The front wheel of a crawler track turns between two slide blocks, and one central piston behind it pushes both blocks forward. Design the piece that joins piston and blocks. The datum is the wheel's axis, x across from the wheel's middle, y rearward.

- Wheel: radius 165 mm over its centre flange, 36 mm wide there; its rim is 94 mm wide at radius 150. It turns, and must not touch.
- Blocks: rear faces at y = 60, from x = 53 to 119 on each side, with M12 threads at x = 102, 16 mm above and below the axis.
- Piston: its shoulder bears at y = 225, 10 mm above the axis, and its 30 mm spigot, 22 mm long, is pressed in.
- Thrust: up to 70 kN.
- Room: 81 mm high between guides.
- Mud and water; 200 a year.

The piece has to reach round the wheel, so it is a fork: two arms beside the rim, a crown behind it, and a foot on each block. All of that lies in one plane, and I flame-cut it from 60 mm S355 plate. Only the feet, the back and the piston's socket are milled.

The arms are 30 mm wide and start 54 mm from the middle, 7 mm clear of the rim. The crown begins at y = 178, 13 mm behind the flange. The feet are 22 mm thick, with four holes for M12 screws.

The crown is 47 mm deep, and the socket takes 25 mm of that. Half the thrust acting at the blocks' centres gives 35 kN × 86 mm = 3.0 kN m. With the socket taken out of the section, that gives about 165 MPa of tension in front and 230 MPa of compression at the back, where the socket lies. Both are below the yield of some 335 MPa at this thickness.

CAD program (CadQuery, mm):

```python
"""Yoke."""

import cadquery as cq

IDLER_FLANGE_R = 165
RAM_RISE = 10  # from the wheel's axis up to the piston's
BLOCK_L = 120
YOKE_T, YOKE_FOOT, YOKE_BACK, YOKE_BOLT_U, YOKE_BOLT_Z = 60, 22, 225, 102, 16
SOCKET_D, SOCKET_DEPTH = 30, 25
CLEAR = {3: 3.2, 5: 5.5, 6: 6.6, 8: 9, 10: 11, 12: 13.5, 14: 15.5, 24: 25}

front, foot = BLOCK_L / 2, BLOCK_L / 2 + YOKE_FOOT
half = [(54, IDLER_FLANGE_R + 13), (54, front), (118, front), (118, foot), (84, foot), (84, YOKE_BACK)]

yoke = (
    cq.Workplane("XY")
    .polyline(half + [(-x, y) for x, y in half[::-1]])
    .close()
    .extrude(YOKE_T / 2, both=True)
)

# corners: at the feet, inside the fork, at the back
yoke = yoke.edges("|Z").edges(cq.selectors.BoxSelector((-85, foot - 1, -1), (85, foot + 1, 1))).fillet(5)
yoke = yoke.edges("|Z").edges(">>Y[-2]").fillet(20)
yoke = yoke.edges("|Z").edges(">Y").fillet(45)

# bolt holes through the feet
bolts = (
    cq.Workplane("XZ", origin=(0, front, 0))
    .rarray(2 * YOKE_BOLT_U, 2 * YOKE_BOLT_Z, 2, 2)
    .circle(CLEAR[12] / 2)
    .extrude(-YOKE_FOOT)
)

# socket in the back, with a chamfered mouth
r = SOCKET_D / 2
socket = (
    cq.Workplane("XY", origin=(0, YOKE_BACK, RAM_RISE))
    .polyline([(0, 0), (r + 0.5, 0), (r, -0.5), (r, -SOCKET_DEPTH), (0, -SOCKET_DEPTH)])
    .close()
    .revolve(360, (0, 0, 0), (0, 1, 0))
)

result = yoke.cut(bolts).cut(socket)
```
